A servo motor's rotor core is 28 mm long and carries its magnets in two rows, each 14 mm long. We need the sheet from which both halves are stacked.

- Shaft seat: 15.045 mm, with one straight slot 2.5 mm wide, its floor 6.7 mm from the axis.
- Magnets: eight to a row, inner radius 11 mm, with 0.86 mm between neighbours' flanks. They are glued on and must be spaced evenly.
- The rows must sit 7.5° apart, to cancel cogging, although the shaft has only the one slot.
- The core carries the flux from each magnet to its neighbours and passes 1.78 N m to the shaft.
- Presses free one piece a stroke, and there is money for one die.
- Quantity: 3,360,000 a year for 60,000 motors.

One die has to serve both rows, so the angle is built into the sheet. Its tab sits 3.75° off the middle of a pole. Half the sheets go on turned over, which puts their poles 3.75° to the other side and sets the rows 7.5° apart.

The sheet is 0.5 mm M400-50A, blanked from strip coated with bonding varnish; 28 make a half. The ring from 15 to 22 mm diameter leaves 3.5 mm of steel behind the magnets. Eight ribs, 0.8 mm wide and 0.5 mm high, fit between the magnets and space them without a jig.

The 15.00 mm bore presses on the 15.045 mm seat; with 0.03 mm of scatter from the die it stays tight. The tab is 2.4 mm wide and 0.7 mm deep, so it has 0.1 mm of play in the slot's width and does not touch its floor.

The model, in FreeCAD:

```python
"""Rotor lamination. Its tab lies half the skew off a pole: the rear core goes on turned over, which offsets the two rows of magnets."""

import math

import FreeCAD as App
import Part
from FreeCAD import Vector

SHEET = 0.5
PUNCH_R = 0.3
POLES, SKEW = 8, 7.5
ROTOR_BORE = 15
ROTOR_CORE_D = 22
RIB_W = 0.8
RIB_H = 0.5
ROTOR_SLOT_W, ROTOR_SLOT_DEPTH, TAB_PLAY = 2.5, 0.8, 0.1

ORIGIN, Z_AXIS = Vector(0, 0, 0), Vector(0, 0, 1)


def rotor_outline():
    r = ROTOR_CORE_D / 2
    w = RIB_W / 2
    root = math.sqrt(r**2 - w**2)
    pitch = App.Rotation(Z_AXIS, 360 / POLES)
    half_pitch = App.Rotation(Z_AXIS, 180 / POLES)

    # one rib on +x and the arc up to the next one
    start = Vector(root, -w, 0)
    end = Vector(root, w, 0)
    rib = Part.makePolygon([start, Vector(r + RIB_H, -w, 0), Vector(r + RIB_H, w, 0), end])
    arc = Part.Arc(end, half_pitch.multVec(Vector(r, 0, 0)), pitch.multVec(start)).toShape()

    edges = []
    for i in range(POLES):  # ribs that space the magnets
        angle = (i + 0.5) * 360 / POLES
        edges += [e.rotated(ORIGIN, Z_AXIS, angle) for e in rib.Edges + [arc]]
    return Part.Wire(edges)


def bore_outline():
    """The bore with its tab, drawn with the tab on +x and then turned into place."""
    r = ROTOR_BORE / 2
    w = (ROTOR_SLOT_W - TAB_PLAY) / 2
    tip = r - (ROTOR_SLOT_DEPTH - TAB_PLAY)
    root = math.sqrt(r**2 - w**2)
    c = PUNCH_R * (1 - math.sqrt(0.5))  # from the sharp corner to the middle of its arc

    p1 = Vector(root, -w, 0)
    p2 = Vector(tip + PUNCH_R, -w, 0)
    p3 = Vector(tip, -w + PUNCH_R, 0)
    p4 = Vector(tip, w - PUNCH_R, 0)
    p5 = Vector(tip + PUNCH_R, w, 0)
    p6 = Vector(root, w, 0)
    wire = Part.Wire([
        Part.LineSegment(p1, p2).toShape(),
        Part.Arc(p2, Vector(tip + c, -w + c, 0), p3).toShape(),
        Part.LineSegment(p3, p4).toShape(),
        Part.Arc(p4, Vector(tip + c, w - c, 0), p5).toShape(),
        Part.LineSegment(p5, p6).toShape(),
        Part.Arc(p6, Vector(-r, 0, 0), p1).toShape(),
    ])
    return wire.rotated(ORIGIN, Z_AXIS, 90 + SKEW / 2)


core = Part.Face(rotor_outline()).extrude(Vector(0, 0, SHEET))
bore = Part.Face(bore_outline()).extrude(Vector(0, 0, SHEET))
lamination = core.cut(bore)

result = lamination
Part.show(result)
```
